A small brace is needed at the driver's door of a forge vehicle. The door latches to an upright post, 40 mm square, that is welded at its foot to a sloping plate. Alone, that foot weld would take all the leverage when someone leans on the shut door.

The brace joins the post to a heavy pedestal beside it. The faces are parallel and 75 mm apart. The brace's centre is 148 mm above the post's foot and in line with the post. The pedestal's front edge lies 15 mm ahead of that centre line.

Take 1 kN outward at the latch, 976 mm above the foot. The brace is painted with the frame and stays for good. Six a year.

Leverage makes the load: 1 kN × 976 / 148 = 6.6 kN, pull or push. That is little for steel, so ease of welding decides the section.

I use the post's own size, square tube 40 × 40 × 3 mm in S355, sawn square to 75 mm. Its sides lie flush with the post, and with about 420 mm² of steel it sees 16 MPa from this force. Welded stiffly at both ends, it also bends with the post: 1 kN × (976 − 148) mm = 828 N m. Even if the brace took all of that, its section modulus of about 4,660 mm³ would leave it at 178 MPa, or 194 MPa in all, against a yield of 355. Nothing has to be drilled or bent.

One side does not fit fully. The tube reaches 20 mm ahead of its centre line and the pedestal only 15 mm, so the front wall overhangs the edge. At that end only the other three walls are welded, which is ample for 6.6 kN. The bending goes through the top and bottom walls, which lose only 5 of their 40 mm there; with a throat of 3 mm, the weld sees about 200 MPa at worst and holds. Moving the brace back would have put it out of line with the post and twisted it.

The part in CadQuery (millimetres):

```python
"""Post tie. Braces the latch post against the pedestal.
It lies level in place: z runs along it, from the pedestal's face to the post."""

import cadquery as cq

SIDE_X = 590
SIDE_T = 40
LEG_X = SIDE_X + SIDE_T
PEDESTAL_T = 100
DOOR_POST = 40
DOOR_POST_X = -825


def hollow_section(width, height, wall, length):
    """A cold-formed rectangular tube."""
    bore = (
        cq.Workplane("XY")
        .rect(width - 2 * wall, height - 2 * wall)
        .extrude(length)
        .edges("|Z")
        .fillet(wall)
    )
    return (
        cq.Workplane("XY")
        .rect(width, height)
        .extrude(length)
        .edges("|Z")
        .fillet(2 * wall)
        .cut(bore)
    )


tie = hollow_section(DOOR_POST, DOOR_POST, 3, -DOOR_POST_X - DOOR_POST / 2 - LEG_X - PEDESTAL_T)

result = tie
```
